This is the inner half of a pump's reduction gearbox, bolted to a cover on the crankcase. Measure outward from its mounting face; the crank's axis is the centre.

- Mounting: an 89.9 mm spigot, 5.5 mm high. A 0.5 mm card gasket seals the face round it. Six M8 screws on a 120 mm circle, 60 degrees apart, pull 22 kN each. Two opposite 8 mm dowels, 15 degrees from a screw, stand 7.5 mm out. The box must go on in any of six steps.
- Wheel: 128 mm over its teeth, from 43.5 mm outward.
- Pinion: 107.5 mm off centre, 103 mm over its teeth, from 41.5 mm. Its ball bearing, 45 x 100 x 25 mm, stands from 13.5 to 38.5 mm and carries about 5.5 kN.
- The outer half meets yours at 74.5 mm and will copy your joint.

The pinion's load tries to turn the housing with 850 Nm. It holds splashed oil, with filling and draining through bought G1/4 plugs. We build 300 a year.

A stiff, oil-tight shell with a bearing seat, at 300 a year, suits sand-cast iron with a core, machined on its fits.

Seen from the end it is two arcs, of 85 and 69 mm radius, with their tangents. The 10 mm wall leaves about 11 mm round the wheel and 7 mm round the pinion at the joint.

The 90 mm bore centres the housing, so the dowel holes are an easy 8.1 mm, and there are six of them for the six steps. The screws bear on 12.5 mm of iron. With an assumed friction of 0.15 they hold 6 x 22 kN x 0.15 x 60 mm = 1,190 Nm, and the dowels back them up.

The bearing's boss is faced flush with the bearing, 3 mm clear of the pinion, and its 100 mm seat has a lead-in. Round the pinion's end the boss alone would stand only 2.6 mm from the wall, in a gap 20 mm deep. A sand core that thin breaks or burns in, and loose sand would ruin the gears and bearings. So the gap is filled with iron up to the boss's finished face, as far as where it has opened to 7 mm. Ten M8 threads, two 5 mm dowels and an O-ring groove make the joint. Two plug ports sit on the wheel's side. In the two steps that put the pinion lowest, both lie above the crank's axis and can't drain the box. A third G1/4 port does it there, all but a puddle under 6 mm deep. It sits at the pinion's end, on the line through both shafts, spot-faced 67 mm from the pinion's axis and centred 16 mm from the joint. Each box so takes three plugs.

The model, in CadQuery:

```python
"""Gear housing. z = 0 is the joint with the outer half and z points outward, so the mounting face is at z = -74.5."""

import math
import cadquery as cq

DRAFT = 1.5
STOCK = 2.5
PLAY = 0.05
LEAD_IN, LEAD_ANGLE = 1.5, 30  # at the mouth of each bore that takes a seal, a bush or a bearing
M8 = (8, 1.25, 6.8)
G1_4 = (13.157, 1.337, 11.8)
RUN_OUT = 2.5  # pitches of drilled hole under a thread
CLEAR = {M8: 9}
SPOT = {M8: 14}
SIDE = 124
FLANGE = 136
COVER_PCD = 120
LOCATOR, LOCATOR_L = 8, 30  # dowels that index the gearbox and stop it from turning
BOX_PINS = (15, 195)
BOX_PIN_DEPTH = 11
BOX_PIN_HOLE = LOCATOR + 2 * PLAY  # loose, as the cover's spigot centres the housing
GASKET_T = 0.5
DRIVE_T = 11
CENTRES = 107.5
BOX_FOOT = SIDE + DRIVE_T + GASKET_T
BOX_FLOOR = 149
SPLIT = 210
BOX_R = (85, 69)
BOX_WALL = 10
BOX_SPIGOT = 90
BOX_DEPTH = 27
BOX_RING = (5.5, 3.5, 2)  # O-ring 209.22 x 2.62: inset, groove width and depth
BOX_SCREWS = [(0, 91, a) for a in (67.5, 112.5, 157.5, 202.5, 247.5, 292.5)] + [(CENTRES, 72, a) for a in (-90, -30, 30, 90)]
BOX_EYES = [(0, BOX_R[0], a) for a in (90, 135, 180, 225, 270)] + [(CENTRES, BOX_R[1], a) for a in (-60, 0, 60)] + [(68, 74.5, -81.5), (68, 74.5, 81.5)]
BOX_DOWELS, DOWEL, DOWEL_DEPTH = [(0, 91, 165), (CENTRES, 74, -80.5)], 5, 6  # each: centre, radius, angle
BOX_PLUG_AT, BOX_PLUG_R, BOX_PLUG_ANGLES = 194, 83, (127, 233)
BOX_DRAIN_R = 67  # from the pinion's axis to the third port, which drains the box when the pinion is lowest
PLUG_SPOT = 27
PLUG_RING = (13.5, 2.4)
BALL = (45, 100, 25)  # ball bearing 6309
BALL_SEAT = BALL[1]
BALL_BOSS = 113


def tan(degrees):
    return math.tan(math.radians(degrees))


def polar(x, radius, angle):
    return x + radius * math.cos(math.radians(angle)), radius * math.sin(math.radians(angle))


def bolt_circle(pcd, angles):
    return [polar(0, pcd / 2, a) for a in angles]


def rounds(points, d, z, height):
    """Cylinders that stand on z, or hang from it if the height is negative."""
    return cq.Workplane(origin=(0, 0, z)).pushPoints(points).circle(d / 2).extrude(height)


def around(shape, rows):
    """Copies of a shape, each moved out by a radius and turned by an angle about a centre."""
    return cq.Workplane().newObject([
        shape.translate((r, 0, 0)).rotate((0, 0, 0), (0, 0, 1), a).translate((x, 0, 0)).val()
        for x, r, a in rows
    ])


def post(d, height, x=0, z=0):
    """A round boss on z, d across at its top."""
    return cq.Solid.makeCone(d / 2 + height * tan(DRAFT), d / 2, height, cq.Vector(x, 0, z), cq.Vector(0, 0, 1))


BOX_ANGLES = range(30, 360, 60)
BOX_MOUNTS = bolt_circle(COVER_PCD, BOX_ANGLES)
BOX_PIN_HOLES = bolt_circle(COVER_PCD, range(BOX_PINS[0], 360, 60))  # the gearbox goes on in steps of 60 degrees
BOX_PIN_ROOM = LOCATOR_L - BOX_PIN_DEPTH - (BOX_FOOT - SIDE) + 0.5


def box_outline(inset=0, z=0):
    """The gearbox seen along its shafts: two arcs and their tangents."""
    big, small = (r - inset for r in BOX_R)
    angle = math.degrees(math.acos((big - small) / CENTRES))
    return (
        cq.Workplane(origin=(0, 0, z))
        .moveTo(*polar(0, big, angle))
        .threePointArc((-big, 0), polar(0, big, -angle))
        .lineTo(*polar(CENTRES, small, -angle))
        .threePointArc((CENTRES + small, 0), polar(CENTRES, small, angle))
        .close()
    )


def box_dome(inset, height, corner):
    return (
        box_outline(inset, -STOCK)
        .extrude(height + STOCK, taper=DRAFT)
        .faces(">Z").edges().fillet(corner)
    )


def box_half(height, corner, screw_boss):
    """One half of the gearbox, still uncut at its joint face: a dome with eye-shaped pads, screw bosses and dowel ears."""
    eye_outline = (
        cq.Sketch()
        .push([(0, 17)]).circle(31)
        .reset()
        .push([(0, -17)]).circle(31, mode="i")
        .reset()
    )
    eye = (
        cq.Workplane()
        .placeSketch(eye_outline)
        .extrude(7, taper=35)
        .rotate((0, 0, 0), (0, 1, 0), 88)
        .translate((-3, 0, -STOCK))
    )
    ear = cq.Workplane().slot2D(21, 13).extrude(12, taper=DRAFT).translate((-4, 0, -STOCK))
    return (
        box_dome(0, height, corner)
        .union(around(eye, BOX_EYES))
        .union(around(screw_boss.translate((0, 0, -STOCK)), BOX_SCREWS))
        .union(around(ear, BOX_DOWELS))
    )


def gear_housing_casting():
    side = (
        cq.Workplane("XZ")
        .moveTo(-20, 70)
        .lineTo(-30, 70)
        .lineTo(-30, 0)
        .lineTo(11, 0)
        .lineTo(11, 32)
        .radiusArc((-20, 70), -60)
        .close()
        .extrude(12, both=True)
    )
    boss = cq.Workplane().center(10 - 32 / 2, 0).slot2D(32, 20).extrude(70, taper=DRAFT).intersect(side)
    swelling = (  # stands 3 proud of the shoulder
        cq.Workplane(obj=cq.Solid.makeTorus(12.5, 11.5))
        .rotate((0, 0, 0), (0, 0, 1), 200)
        .rotate((0, 0, 0), (1, 0, 0), 90)
        .translate((-26, 0, 48))
    )
    return (
        box_half(SPLIT - BOX_FOOT - 4.5, 28, boss)
        .union(post(FLANGE, SPLIT - BOX_FOOT + STOCK - 40, z=40))
        .union(around(swelling, BOX_EYES))
        .mirror("XY", (0, 0, 0))
    )


def box_core(height, corner, seat, x, bore):
    """The room in one half of the gearbox, with the rough seat of its bearing and a shaft's bore at x."""
    bearing_wall = cq.Solid.makeCone(
        BALL[1] / 2 + 5.5, BALL[1] / 2 + 6.5, 40, cq.Vector(CENTRES, 0, seat - BALL[2] - STOCK), cq.Vector(0, 0, 1)
    )
    face = seat - BALL[2]
    filling = (  # iron round the pinion's end, where the core would be only 2.6 thick; it ends where the gap has opened to 7
        cq.Workplane("XZ")
        .moveTo(CENTRES - 15, face)
        .lineTo(CENTRES + 80, face)
        .lineTo(CENTRES + 80, face + 40)
        .lineTo(CENTRES - 15 - 40 * tan(DRAFT), face + 40)
        .close()
        .extrude(80, both=True)
    )
    return (
        box_dome(BOX_WALL, height, corner)
        .cut(bearing_wall)
        .cut(filling)
        .union(post(BALL[1] - 2 * STOCK - 3, seat - STOCK, x=CENTRES))
        .union(post(BALL[1] - 16, seat + 2, x=CENTRES))  # clear of the inner ring
        .union(post(bore, seat + 35, x=x))
    )


def gear_housing_core():
    return box_core(SPLIT - BOX_FLOOR, 14, SPLIT - BOX_FLOOR, 0, BOX_SPIGOT - 2 * STOCK - 3).mirror("XY", (0, 0, 0))


floor = BOX_FLOOR - SPLIT
foot = BOX_FOOT - SPLIT
housing = (
    gear_housing_casting()
    .intersect(cq.Workplane(origin=(0, 0, foot)).box(500, 500, -foot, centered=(True, True, False)))
    .cut(gear_housing_core())
)

# O-ring groove in the joint face
inset, width, depth = BOX_RING
groove = box_outline(inset - width / 2).extrude(-depth).cut(box_outline(inset + width / 2).extrude(-depth))
housing = housing.cut(groove)

# spigot bore and bearing seat
boss_z = floor + BALL[2]
lead_in = cq.Solid.makeCone(
    BALL_SEAT / 2, BALL_SEAT / 2 + LEAD_IN * tan(LEAD_ANGLE), LEAD_IN, cq.Vector(CENTRES, 0, boss_z - LEAD_IN), cq.Vector(0, 0, 1)
)
housing = (
    housing
    .cut(rounds([(0, 0)], BOX_SPIGOT, floor + 1, -20))
    .cut(rounds([(CENTRES, 0)], BALL_BOSS, boss_z, 5))
    .cut(rounds([(CENTRES, 0)], BALL_SEAT, boss_z, -BALL[2]))
    .cut(lead_in)
)

# screws and pins
screws = [polar(*row) for row in BOX_SCREWS]
dowels = [polar(*row) for row in BOX_DOWELS]
housing = (
    housing
    .cut(rounds(BOX_MOUNTS, SPOT[M8], floor - 1, 35))
    .cut(rounds(BOX_MOUNTS, CLEAR[M8], floor - 1, -20))
    .cut(rounds(BOX_PIN_HOLES, BOX_PIN_HOLE, foot, BOX_PIN_ROOM))
    .cut(rounds(screws, M8[0], 0, -BOX_DEPTH))
    .cut(rounds(screws, M8[2], 0, -(BOX_DEPTH + RUN_OUT * M8[1])))
    .cut(rounds(dowels, DOWEL, 0, -DOWEL_DEPTH))
)

# oil plugs
for d, length in ((PLUG_SPOT, 15), (G1_4[0], -12), (PLUG_RING[0], -PLUG_RING[1])):
    plug = cq.Workplane("YZ", origin=(BOX_PLUG_R, 0, BOX_PLUG_AT - SPLIT)).circle(d / 2).extrude(length)
    for a in BOX_PLUG_ANGLES:
        housing = housing.cut(plug.rotate((0, 0, 0), (0, 0, 1), a))
    housing = housing.cut(plug.translate((CENTRES + BOX_DRAIN_R - BOX_PLUG_R, 0, 0)))

result = housing
```
